- Left shell of the second of four tail sections, which sway as a toy walks. 60,000 a year.
- Datum: side view x, y; z out from the parting, in mm.
- Skin: from (76, 66)/(111, 97), 19 deep, to (117, 43)/(141, 68), 14.5 deep.
- Section in front: half bores 4.25 across on a hinge line through (89.5, 86) at 41.5°.
- Section behind: 4 mm pins on a line through (124.7, 59.7) at 46.2°. Its front face leans 1°, and its narrower nose and a round boss about 17 across at (129, 55.5) sway in this section.
- Both hinges: ±10°, stopped by the sections themselves.
- Right shell: 2.6 mm screws from its side at (104, 62) and (117, 77), in seats 4.9 across and 1 deep.
- An 18 mm disc is cemented outside at (93.5, 81.5). A plate on the upper seam near (128, 81), facing 47°, has 2.4 mm pegs at −3.6 and +4.5 along it.
- The toy may hang by its tail: 9 N.

Nothing drives this joint, so the section should be light. I mould it in ABS with a 1.8 mm skin.

Its front narrows to a nose about 13 mm long, set 4 to 5 mm inside the skin, which sways within the section ahead. Each shell carries half of two 4 mm hinge pins, above and below. Hung by the tail, each pin takes 4.5 N if they share evenly, about 1.5 MPa; held by the tip, one takes about 10 N, or 3 MPa. Shoulders on the pins keep the nose centred.

At the rear, two ribs hold half bores for the next section's pins, so closing the shells traps that section without loose parts. The rear rim stops 0.5 mm short and leans 7.2°. With the 1° of the face behind it, the gap closes at about 10°, and the rim itself is the stop. A notch clears the next section's boss.

This shell has the screws' pilot holes. Their bosses enter the other shell by 1 mm and locate it. Half holes in the upper rim take the plate's pegs.

The model, in CadQuery:

```python
"""Tail second left."""

import math
import cadquery as cq

WALL, THIN_WALL, DRAFT, RIM_DRAFT, SKIRT = 2.0, 1.6, 1.0, 3.0, 1.0
PLAY = 0.25
LEAD = 0.3
PLATE_PEG = (2.4, 1.6)  # diameter and length of the pegs that locate the armour plates in the seams
SCREW_LENGTH, SCREW_PILOT, SCREW_BOSS, SCREW_FLOOR = 8, 2.1, 5.6, 2.0
SPIGOT = 1.0  # each pilot boss enters its mate this far and locates the halves
TAIL = ((22, 116, 79, 150, 26, 2.6, 2.3, 0.5), (33, 100, 85, 132, 24.5, 2.6, 2.3, 0.5), (54, 82, 101, 114, 22, 2.6, 2.3, 0.5), (76, 66, 111, 97, 19, 2.6, 2.3, 0.5),
        (117, 43, 141, 68, 14.5, 2.6, 2.3, 0.5), (161, 23, 173, 47, 11.5, 2.6, 2.3, 0.5), (195, 18.5, 196, 40, 10, 2.5, 2.3, 0.5), (223, 21, 220, 37.5, 7.5, 2.4, 2.2, 0.5),
        (243, 27, 240, 37, 4.4, 2.2, 2.2, 0.5), (255, 31.5, 253.5, 37.3, 2.6, 2.2, 2.2, 0.5), (258.5, 33.7, 257.7, 36.7, 1.4, 2.2, 2.2, 0.5))
TAIL_JOINTS, TAIL_DISCS, TAIL_SWING, TAIL_GAP, TAIL_RIM = (1, 3, 4, 5, 10), (18.0, 18.0, 14.5, 10.5), 10.0, 0.5, (8.0, 7.6, 7.2, 6.6)
TAIL_PIN, TAIL_PIN_AHEAD, TAIL_SPIGOT, TAIL_SPIGOT_INSET = 4.0, 6.0, 13.0, 4.0
TAIL_SCREWS = (((60, 92), (91, 108)), ((104, 62), (117, 77)), ((146, 44.5),), ((184, 30), (212, 29)))
TAIL_PLATES = (((101, 114), 37, 20, 13), ((128, 81), 47, 18, 10.5), ((160, 55), 59, 17, 8.4), ((215, 38), 87, 48, 4.6))


def tan(degrees):
    return math.tan(math.radians(degrees))


def polar(at, radius, degrees):
    return (at[0] + radius * math.cos(math.radians(degrees)), at[1] + radius * math.sin(math.radians(degrees)))


def bearing(a, b):
    return math.degrees(math.atan2(b[1] - a[1], b[0] - a[0]))


def running_total(steps):
    """The distance from the start at each end of a row of steps."""
    marks = [0]
    for step in steps:
        marks.append(marks[-1] + step)
    return marks


def post(at, d, z0, z1, draft=DRAFT):
    """A round post of diameter d at z0 that narrows toward z1 by the draft."""
    height = z1 - z0
    return cq.Solid.makeCone(d / 2, d / 2 - height * tan(draft), height, cq.Vector(*at, z0))


def faired(rows):
    """A smooth curve through rows of sizes, as a function of the distance along it, and the distance at which each row lies."""
    steps = [max(abs(v - u) for u, v in zip(a[:5], b[:5])) / 2 + math.dist(a[:5], b[:5]) / 3 for a, b in zip(rows, rows[1:])]
    rates = [[(v - u) / h for u, v in zip(a, b)] for a, b, h in zip(rows, rows[1:], steps)]
    inner = [[(p * j + q * h) / (h + j) for p, q in zip(a, b)] for a, b, h, j in zip(rates, rates[1:], steps, steps[1:])]
    slopes, marks = [rates[0], *inner, rates[-1]], running_total(steps)

    def row(s):
        k = max(0, min(sum(m <= s for m in marks) - 1, len(steps) - 1))
        h, t = steps[k], (s - marks[k]) / steps[k]
        if not 0 <= t <= 1:
            return [a + r * h * t for a, r in zip(rows[k], rates[k])]
        return [(1 + 2 * t) * (1 - t) ** 2 * a + t * (1 - t) ** 2 * h * p + t * t * (3 - 2 * t) * b + t * t * (t - 1) * h * q
                for a, b, p, q in zip(rows[k], rows[k + 1], slopes[k], slopes[k + 1])]

    return row, marks


def rib_points(rib, count):
    """Points over one rib (ax, ay, bx, by, height, fullness at a, fullness at b, place of the crest), from just under the parting at a round to b."""
    ax, ay, bx, by, height, full_a, full_b, crest = rib
    length, fine = math.hypot(bx - ax, by - ay), []
    for k in range(241):
        turn, power, half = math.pi * k / 240, 2 / (full_a if k < 120 else full_b), length * (-crest if k < 120 else 1 - crest)
        rise = math.sin(turn) ** power if 0 < k < 240 else 0
        fine.append((length * crest + (half - math.copysign(height * tan(RIM_DRAFT) * rise, half)) * abs(math.cos(turn)) ** power * (k != 120), (height + SKIRT) * rise - SKIRT))
    run, points, i = running_total(math.dist(p, q) for p, q in zip(fine, fine[1:])), [], 0
    for k in range(count):
        s = run[-1] * k / (count - 1)
        while i < 239 and run[i + 1] < s:
            i += 1
        along, z = (p + (q - p) * (s - run[i]) / (run[i + 1] - run[i]) for p, q in zip(fine[i], fine[i + 1]))
        points.append(cq.Vector(ax + (bx - ax) * along / length, ay + (by - ay) * along / length, z))
    return points


def hull(ribs, inset=0.0, span=(0, -1), past=(0, 0), lean=(DRAFT, DRAFT), grid=(14, 15)):
    """Half of a sculpted body, lofted through its ribs. With inset it is the room inside a wall of that thickness.
    span: the first and last rib; past: how far each end runs on beyond them; lean: the draft of the two end faces."""
    row, marks = faired(ribs)
    first, last = (marks[k] for k in span)
    wires = []
    for k in range(grid[0]):
        s = first - past[0] + (last + past[1] - first + past[0]) * k / (grid[0] - 1)
        points, ahead = rib_points(row(s), grid[1]), rib_points(row(s + 0.2), grid[1])
        across = (points[-1] - points[0]).normalized()
        along = cq.Vector(across.y, -across.x, 0)
        along = along * math.copysign(1, along.dot(ahead[grid[1] // 2] - points[grid[1] // 2]))
        shear = tan(lean[0]) - (tan(lean[0]) + tan(lean[1])) * (s - first) / (last - first)
        moved = []
        for i, (p, q) in enumerate(zip(points, ahead)):
            tangent = (points[min(i + 1, grid[1] - 1)] - points[max(i - 1, 0)]).normalized()
            out = across * -tangent.z + cq.Vector(0, 0, tangent.dot(across))
            steep = min(math.hypot(1, (q - p).dot(out) / max((q - p).dot(along), 1e-6)), 2.5)
            if 0 < i < grid[1] - 1:
                p = p - out * (inset * steep)
            else:
                p = p + across * (inset * steep * (-1 if i else 1)) - cq.Vector(0, 0, inset / 4)
            moved.append(p + along * (shear * p.z))
        wires.append(cq.Wire.assembleEdges([cq.Edge.makeSpline(moved, parameters=list(range(grid[1]))), cq.Edge.makeLine(moved[-1], moved[0])]))
    return cq.Solid.makeLoft(wires)


def hit(body, start, way):
    """Where a ray first meets a body."""
    ray = cq.Edge.makeLine(cq.Vector(*start), cq.Vector(*start) + cq.Vector(*way) * 300)
    return min((v.toTuple() for v in ray.intersect(body).Vertices()), key=lambda p: math.dist(p, start))


def top(body, at):
    """The point of a half body's surface over a point of the side view."""
    return hit(body, (*at, 200), (0, 0, -1))


def crown(body, at, degrees):
    """The point of a body's edge that lies outward of at in that direction, at the parting."""
    return hit(body, (*polar(at, 60, degrees), 0), (*polar((0, 0), -1, degrees), 0))


def standing(at, degrees, offset=0.0):
    """A workplane at that point whose Z points in that direction of the side view."""
    return cq.Workplane(cq.Plane(at, (0, 0, -1), (*polar((0, 0), 1, degrees), 0))).workplane(offset=offset)


def tail_joint(k):
    """Where a tail section starts: its middle, the direction of its hinge pins, its half width, and a point of the hinge."""
    ax, ay, bx, by, half, *_ = TAIL[TAIL_JOINTS[k]]
    middle, up = ((ax + bx) / 2, (ay + by) / 2), bearing((ax, ay), (bx, by))
    return middle, up, half, polar(middle, TAIL_PIN_AHEAD, up + 90)


def tail_skin(k, inset=0.0):
    past = (-inset, 1.5) if inset else (0, -TAIL_GAP)
    return hull(TAIL, inset, TAIL_JOINTS[k:k + 2], past, (DRAFT, TAIL_RIM[k + 1]), grid=(8, 15))


def tail_spigot(k, wall=0.0):
    """The narrower front of a section, which sways inside the one before it."""
    row, marks = faired(TAIL)
    ribs = [row(marks[TAIL_JOINTS[k]] + s) for s in (-TAIL_SPIGOT, -TAIL_SPIGOT / 2, 1)]
    ribs = [(*polar(r[:2], 1.2, bearing(r[:2], r[2:4])), *polar(r[2:4], -1.2, bearing(r[:2], r[2:4])), *r[4:]) for r in ribs]
    return hull(ribs, TAIL_SPIGOT_INSET + wall, past=(wall, wall * 2), grid=(5, 15))


k = 1
middle, up, half, hinge = tail_joint(k)
next_middle, next_up, next_half, next_hinge = tail_joint(k + 1)
skin, front, next_front = tail_skin(k), tail_spigot(k), tail_spigot(k + 1)
inside = tail_skin(k, THIN_WALL + 0.2)

# the room
room = (
    cq.Workplane(obj=inside)
    .union(tail_spigot(k, THIN_WALL))
    .union(post(middle, TAIL_DISCS[k] - 1.6, -2, half - 1.6))
)

# two ribs standing in the room, with half bearings for the upright pins of the next tail section
for way in (next_up, next_up + 180):
    root = crown(next_front, next_hinge, way)
    depth = math.dist(crown(inside, next_hinge, way), root)
    length, width, widening = 8, TAIL_PIN + 2.1, 2 * 32 * tan(0.7)
    rib = (
        cq.Workplane(origin=(0, 0, -2))
        .rect(length, width)
        .workplane(offset=32)
        .rect(length + widening, width + widening)
        .loft(ruled=True)
        .rotate((0, 0, 0), (0, 0, 1), way)
        .translate((*polar(root, 4.9, way), 0))
    )
    room = room.cut(rib).union(standing(root, way).circle((TAIL_PIN + PLAY) / 2).extrude(depth + 0.1))

# screw bosses standing in the room
for at in TAIL_SCREWS[k]:
    room = room.cut(post(at, SCREW_BOSS, -2, 45, -DRAFT))

# the section with the shallow seat of its joint disc
section = (
    cq.Workplane(obj=skin)
    .union(front)
    .union(post(middle, TAIL_DISCS[k] + 2.4, half - 8, half + 0.6))
    .cut(cq.Workplane(origin=(*middle, half + 0.1)).circle((TAIL_DISCS[k] + PLAY) / 2).extrude(3))
)

# room for the disc of the next section as it sways
slide = (next_half + 1) * tan(TAIL_SWING)
section = section.cut(post(polar(next_middle, slide / 2, next_up + 90), TAIL_DISCS[k + 1] + 3.6 + slide, next_half - 9, 40, -DRAFT))

# pins with shoulders
for way in (up, up + 180):
    root = crown(front, hinge, way)
    shoulder = standing(root, way, -1.2).circle((TAIL_PIN + 1.4) / 2).extrude(1.2 + 0.75)
    pin = standing(root, way).circle(TAIL_PIN / 2).extrude(3.1)
    section = section.union(shoulder.union(pin))

# half holes in the rim for the pegs of the plate
plate_at, way, plate_length, _ = TAIL_PLATES[k]
plate_foot = crown(skin, plate_at, way)
for x in (-0.2 * plate_length, 0.25 * plate_length):
    spot = crown(skin, polar(plate_foot, x, way + 90), way)
    section = section.cut(standing(spot, way, -WALL - 1.2).circle((PLATE_PEG[0] + 0.1) / 2).extrude(WALL + 2.2))

# take off what lies under the parting, and hollow the section
section = section.cut(cq.Workplane(origin=(0, 0, -25)).box(800, 800, 50)).cut(room)

# spigots that end in a lead-in
spigots = (
    cq.Workplane(origin=(0, 0, -SPIGOT))
    .pushPoints(TAIL_SCREWS[k])
    .circle((SCREW_BOSS - 0.8) / 2)
    .extrude(SPIGOT + 0.5)
    .edges("<Z")
    .chamfer(LEAD)
)
section = section.union(spigots)

# the cored holes for the tapping screws, up to the wall of the room
for at in TAIL_SCREWS[k]:
    depth = min(top(inside, polar(at, 1.2, a))[2] - 0.2 for a in (0, 90, 180, 270))
    end = max(SCREW_LENGTH - SCREW_FLOOR - 0.3, min(8 * SCREW_PILOT, depth))
    section = section.cut(post(at, SCREW_PILOT + 0.1, -SPIGOT - 0.1, end, 0.7))

result = section
```
